This piece closes an oil-filled gearcase in a robot's wrist and carries a motor behind it. Datum: its joint with the gearcase, on the centre line; distances run toward the motor.
- Gearcase: bore 160, outside 242, with an O-ring in its face round the gears and the outer shafts; four M6 on a 186 circle, 20° above and below level on each side.
- Arm tube: bore 200, face at 16. Twenty M10 tie screws on a 220 circle, in four groups of five, 13° apart and centred on the diagonals, and an 8 mm dowel at radius 110, level with the centre and on the right seen from the motor, pass through.
- Motor: face at 91, spigot 110, four M8 on a 130 circle, on the diagonals.
- Shafts 84 above and below centre: bearings 15×32×9 from 0, seals 15×26×7 from 13, then couplings 32 across.
- Centre: a tube's bearing 35×55×10 from −3; a shaft's seal 15×26×7 from 9 and bearing 15×32×9 from 18.
- The tube and outer shafts grow 0.5 with heat.
- 4 kN m twist, 6 kN m bending.
- 500 a year.

Three shafts, a motor and two spigots must line up, so all their seats belong in one piece. It is sand-cast in A356 for low weight at the end of the arm, then turned; the outer shafts' seats are milled and bored.

The flange is a solid disc of 242 × 16 mm, clamped between gearcase and arm. Twist goes through by friction: 4 kN m at a radius of 110 mm is 36 kN, or 12 kN of preload on each of the twenty screws at a friction of 0.15.

A hub of 150 mm reaches back to the motor. Two 40 mm reliefs in it leave 4 mm round the couplings.

The outer shafts' and the tube's bearings have 0.8 mm of room behind them, more than the 0.5 mm of growth. The central shaft's bearing is held by a circlip. Each seal sits in a bore of its own, so the oil stays in when the motor is off.

CAD program (CadQuery, mm):

```python
"""Motor plate. Z runs from the wrist's centre toward the motor, so the joint with the gearcase lies at Z = 420; up is -Y. A4 to A6 are the robot's axes."""

import math
import cadquery as cq

ARM_LENGTH = 1400
SLIP = 0.04  # off a spigot's diameter
TIGHT = 0.02  # on a pressed shaft's diameter
END_FLOAT = 0.8  # behind a floating bearing's outer ring
LEAD_IN = 0.5
ARM_FRONT = 964
ARM_D = 242
ARM_PILOT = 200
WRIST_MODULE = 2
WRIST_PINION_TEETH = 17
WRIST_GEAR_TEETH = 67
SHAFT_OFFSET = WRIST_MODULE * (WRIST_PINION_TEETH + WRIST_GEAR_TEETH) / 2
WRIST_JOINT_X = ARM_FRONT - ARM_LENGTH
A6_MOTOR_X = -511
GEARCASE_X = -420
TUBE_REAR_X = -427
GEAR_ROOM_D = 160
SHAFT_SEAL_D = 26
SHAFT_SEAL_W = 7
WRIST_MOTOR_FLANGE_T = 12
WRIST_MOTOR_SPIGOT = 110
WRIST_MOTOR_CIRCLE = 130
WRIST_MOTOR_SCREW = 8
WRIST_MOTOR_SCREW_LENGTH = 25
PITCH = {3: 0.5, 4: 0.7, 5: 0.8, 6: 1, 8: 1.25, 10: 1.5, 12: 1.75, 16: 2, 20: 2.5, 24: 3}
CLEARANCE = {3: 3.4, 4: 4.5, 5: 5.5, 6: 6.6, 8: 9, 10: 11, 12: 13.5, 16: 17.5, 20: 22, 24: 26}
B6002_OUTSIDE = 32
B6002_WIDTH = 9
B61907_OUTSIDE = 55
BORE_CIRCLIP_GROOVE = 33.7
BORE_CIRCLIP_SLOT = 1.3
DOWEL_D = 8  # ISO 8734


def polar(radius, angle):
    return radius * math.cos(math.radians(angle)), radius * math.sin(math.radians(angle))


def stepped(start, *steps, bore=False, edge=LEAD_IN):
    """A turned contour (diameter, z) from steps (diameter, z at its end), with a chamfer on each outside corner."""
    sign, air = (-1, 1e9) if bore else (1, 0)
    sizes, contour = [air, *(d for d, _ in steps), air], []
    for k, (d, end) in enumerate(steps):
        first, last = (sign * (d - other) > 2.5 * edge for other in (sizes[k], sizes[k + 2]))
        contour += [(d - 2 * sign * edge, start), (d, start + edge)] if first else [(d, start)]
        contour += [(d, end - edge), (d - 2 * sign * edge, end)] if last else [(d, end)]
        start = end
    return contour


def level(z):
    return cq.Workplane("XY", origin=(0, 0, z))


WRIST_CIRCLE = 220
MOTOR_PLATE_CIRCLE = 186
PINION_AXES = [(0, -SHAFT_OFFSET), (0, SHAFT_OFFSET)]  # A4 above, A5 below
PLATE_FRONT, PLATE_REAR, PLATE_HUB = -GEARCASE_X, -WRIST_JOINT_X, -A6_MOTOR_X
A6_BEARING_Z = 438
PINION_SEAL_Z = PLATE_REAR + 4
A6_BEARING_END, SMALL_SEAT = A6_BEARING_Z + B6002_WIDTH, B6002_OUTSIDE - TIGHT  # N7

outside = stepped(
    PLATE_FRONT - 3,
    (GEAR_ROOM_D - SLIP, PLATE_FRONT),
    (ARM_D, PLATE_REAR),
    (ARM_PILOT - SLIP, PINION_SEAL_Z),
    (150, PLATE_HUB),
)
inside = stepped(
    PLATE_FRONT - 3,
    (B61907_OUTSIDE, END_FLOAT - TUBE_REAR_X),
    (48, 2 - TUBE_REAR_X),
    (SHAFT_SEAL_D, A6_BEARING_Z),
    (SMALL_SEAT, A6_BEARING_END + 5),
    (90, PLATE_HUB - 5),
    (WRIST_MOTOR_SPIGOT, PLATE_HUB),
    bore=True,
)
plate = (
    cq.Workplane("XZ")
    .polyline([(d / 2, z) for d, z in outside + inside[::-1]])
    .close()
    .revolve(360, (0, 0, 0), (0, 1, 0))
    .cut(level(A6_BEARING_END).circle(BORE_CIRCLIP_GROOVE / 2).extrude(BORE_CIRCLIP_SLOT))
)

plate = (
    plate.copyWorkplane(level(PLATE_HUB))
    .pushPoints(PINION_AXES)
    .circle(40 / 2)
    .cutBlind(PINION_SEAL_Z - PLATE_HUB)
    .copyWorkplane(level(PINION_SEAL_Z))
    .pushPoints(PINION_AXES)
    .circle(SHAFT_SEAL_D / 2)
    .cutBlind(-SHAFT_SEAL_W - LEAD_IN)
    # the outer shafts' bearings float here; others, in the gearcase, hold these shafts lengthwise
    .copyWorkplane(level(PLATE_FRONT - 3))
    .pushPoints(PINION_AXES)
    .circle(B6002_OUTSIDE / 2)
    .cutBlind(B6002_WIDTH + END_FLOAT + 3)
    .copyWorkplane(level(PINION_SEAL_Z))
    .pushPoints(PINION_AXES)
    .hole(22, 12)
)

# also hold it to be milled
plate = (
    plate.copyWorkplane(level(PINION_SEAL_Z))
    .pushPoints([polar(MOTOR_PLATE_CIRCLE / 2, angle) for angle in (-20, 20, 160, 200)])
    .hole(CLEARANCE[6])
)

# wrist screws and dowel
plate = (
    plate.copyWorkplane(level(PLATE_REAR))
    .pushPoints([polar(WRIST_CIRCLE / 2, 45 + 13 * k + 90 * n) for k in range(-2, 3) for n in range(4)])
    .hole(CLEARANCE[10])
    .copyWorkplane(level(PLATE_REAR))
    .pushPoints([(-WRIST_CIRCLE / 2, 0)])
    .hole(DOWEL_D)
)

# the motor's tapped holes
size = WRIST_MOTOR_SCREW
thread = math.ceil(WRIST_MOTOR_SCREW_LENGTH - WRIST_MOTOR_FLANGE_T + 2 * PITCH[size])
depth = thread + math.ceil(2.5 * PITCH[size])
core = round(size - PITCH[size] + 0.001, 1)
tapping = (
    cq.Workplane("XZ")
    .polyline(
        [
            (0, 0),
            (size / 2, 0),
            (size / 2, -thread),
            (core / 2, -thread),
            (core / 2, -depth),
            (0, -depth - 0.3 * core),
        ]
    )
    .close()
    .revolve(360, (0, 0, 0), (0, 1, 0))
    .val()
)
result = (
    plate.copyWorkplane(level(PLATE_HUB))
    .polarArray(WRIST_MOTOR_CIRCLE / 2, 45, 360, 4)
    .cutEach(lambda place: tapping.moved(place), True)
)
```
